- Job: hold a flat glass disc level over a camera opening in the belly of a survey drone.
- Datum: outside of the belly skin at the opening's centre, z up.
- Belly panel: plastic sheet 2 mm thick with a round opening of 100 mm, which must stay clear. The panel slopes 0.7° fore and aft, rising toward the tail. To each side it rises about 1 mm at 50 mm from the centre and 2 mm at 62 mm.
- Glass: 110 mm across, 2 mm thick, 48 g. Its underside lies at z = 6 mm. It goes in from above, inside the aircraft.
- Loads: the glass's weight at 3.8 g, under 2 N, and propeller vibration.
- Environment: -30 to +40 °C, drizzle from below.
- 40 a year.

The glass must lie level on a panel that is curved and sloping, so the ring has two different faces. Its underside follows the inside of the panel with 0.1 mm left for glue. Its top is flat. The floor under the glass therefore varies from about 2.5 to 4.5 mm. It is thickest at the front. Without a mark on that side the ring could be bonded in end for end: it would still seat on the panel, but tilt the glass by 1.4°. So a half-round notch 2 mm wide and 1 mm deep in the rim's outer edge marks the front, and the ring is bonded in with the notch toward the nose.

That fitted underside suits powder-printed PA12: the curve costs nothing extra, and 40 a year would not repay a mould.

The bore is 100 mm, flush with the opening. A rebate of 110.6 mm leaves 0.3 mm round the glass for adhesive and gives it a shoulder 5 mm wide. The glass rests on this shoulder from above, so its weight presses it into the seat and doesn't pull on the glue. The rebate is 2 mm deep, as thick as the glass. The outside is 124 mm across, which leaves a rim of 6.7 mm and a 12 mm wide band to bond to the panel.

The part in CadQuery (millimetres):

```python
"""Window ring. Bonded into the belly panel; the glass is bonded into its rebate.
It stands in the aircraft's frame, with x aft and z up: the brief's datum lies at x = 930, y = 0, z = 227"""

import math
import cadquery as cq

HULL_SKIN = 2.0
BOND = 0.1  # glue line
SUNK = 4  # each half body runs on past its parting by this much
FUSELAGE = [
    (0, 3.5, 349.5, 353, 356.5, 0.55, 0.55, 8, 8),
    (3, 10, 346.3, 353.3, 360.7, 0.55, 0.55, 12, 12),
    (12, 21, 340, 354.5, 369, 0.55, 0.55, 18, 18),
    (35, 44, 324, 358, 385, 0.55, 0.55, 22, 22),
    (75, 73, 300, 365, 407, 0.58, 0.55, 22, 24),
    (140, 103, 268, 378, 436, 0.64, 0.55, 18, 25),
    (230, 130, 241, 396, 466, 0.75, 0.55, 13, 26),
    (340, 151, 226, 416, 492, 0.86, 0.56, 9, 26),
    (480, 166, 222, 439, 512, 0.92, 0.58, 7, 28),
    (600, 173, 224, 456, 523, 0.95, 0.60, 6, 30),
    (710, 177, 225.5, 464, 529, 0.95, 0.60, 6, 30),
    (820, 178, 226, 464, 531, 0.95, 0.60, 6, 30),
    (1000, 177, 228, 464, 530, 0.95, 0.60, 6, 28),
    (1290, 159, 239, 464, 511, 0.95, 0.62, 6, 22),
    (1400, 143, 250, 445, 497, 0.90, 0.62, 6, 14),
    (1510, 118, 266, 417, 470, 0.82, 0.60, 6, 8),
    (1590, 86, 288, 392, 441, 0.70, 0.58, 5, 5),
    (1636, 52, 316, 378, 414, 0.60, 0.55, 5, 5),
    (1655, 22, 348, 373, 390, 0.55, 0.55, 8, 8),
    (1660, 3, 369, 372, 375, 0.55, 0.55, 8, 8),
]
PORT_X, PORT, GLASS, GLASS_Z = 930, 100, (110, 2), 233  # the camera's window


def blend(rows):
    """A function of 0 to 1 that runs smoothly through the rows and never overshoots them."""
    steps = [math.hypot(b[0] - a[0], *(v - u for u, v in zip(a[1:3], b[1:3]))) ** 0.6 for a, b in zip(rows, rows[1:])]
    knots = [0]
    for step in steps:
        knots.append(knots[-1] + step)
    rates = [[(v - u) / h for u, v in zip(a, b)] for a, b, h in zip(rows, rows[1:], steps)]
    slopes = [rates[0], *([2 * p * q / (p + q) if p * q > 0 else 0 for p, q in zip(a, b)] for a, b in zip(rates, rates[1:])), rates[-1]]

    def row(s):
        along = s * knots[-1]
        k = min(max(sum(knot <= along for knot in knots) - 1, 0), len(steps) - 1)
        h = steps[k]
        t = (along - knots[k]) / h
        return [(1 + 2 * t) * (1 - t) ** 2 * a + t * (1 - t) ** 2 * h * p + t * t * (3 - 2 * t) * b + t * t * (t - 1) * h * q for a, b, p, q in zip(rows[k], rows[k + 1], slopes[k], slopes[k + 1])]

    return row


def arch(row):
    """The surface of a body's lower half: s runs along it, u from rim (-1) over the crown to rim (1)."""

    def point(s, u):
        x, half, bottom, mid, _, full, _, draft, _ = row(s)
        lean = math.tan(math.radians(draft))
        high = mid - bottom + SUNK
        foot = half + SUNK * lean
        knee = max(foot - lean * full * high, 0.5 * foot)
        t = abs(u)
        y = 3 * t * (1 - t) ** 2 * full * knee + 3 * t * t * (1 - t) * knee + t**3 * foot
        z = (1 - t) ** 3 * high + 3 * t * (1 - t) ** 2 * high + 3 * t * t * (1 - t) * full * high
        return cq.Vector(x, math.copysign(y, u), mid - (z - SUNK))

    return point


def under(point, s, u, depth):
    """The point that lies depth under a lower half's surface."""
    e = 1e-4
    normal = (point(s + e, u) - point(s - e, u)).cross(point(s, u + e) - point(s, u - e)).normalized()
    return point(s, u) + normal * depth


def ring(points):
    """A closed section: one spline through the points, and a straight line back."""
    return cq.Wire.assembleEdges([
        cq.Edge.makeSpline(points, parameters=list(range(len(points)))),
        cq.Edge.makeLine(points[-1], points[0]),
    ])


def half_body(rows, count, depth):
    """The lower half of a sculpted body, depth under its outside."""
    point = arch(blend(rows))
    sections = []
    for k in (0, 0.2, 0.5, *range(1, count), count - 0.5, count - 0.2, count):  # close sections keep the ends from rippling
        points = [under(point, k / count, u / 8, depth) for u in range(-8, 9)]
        if k in (0, count):
            points = [cq.Vector(points[8].x, p.y, p.z) for p in points]
        sections.append(ring(points))
    return cq.Solid.makeLoft(sections)


hull = cq.Workplane(obj=half_body(FUSELAGE, 44, HULL_SKIN + BOND))
camera_port = cq.Workplane("XY", origin=(PORT_X, 0, 0)).circle(PORT / 2).extrude(300)
rebate = cq.Workplane("XY", origin=(PORT_X, 0, GLASS_Z)).circle((GLASS[0] + 0.6) / 2).extrude(300 - GLASS_Z)
front = PORT_X - GLASS[0] / 2 - 7
notch = cq.Workplane("XY", origin=(front, 0, 200)).circle(1).extrude(100)

result = (
    cq.Workplane("XY", origin=(PORT_X, 0, 200))
    .circle((GLASS[0] + 14) / 2)
    .extrude(GLASS_Z + GLASS[1] - 200)
    .intersect(hull)
    .cut(camera_port)
    .cut(rebate)
    .cut(notch)  # a notch marks the front: it goes toward the nose
)
```
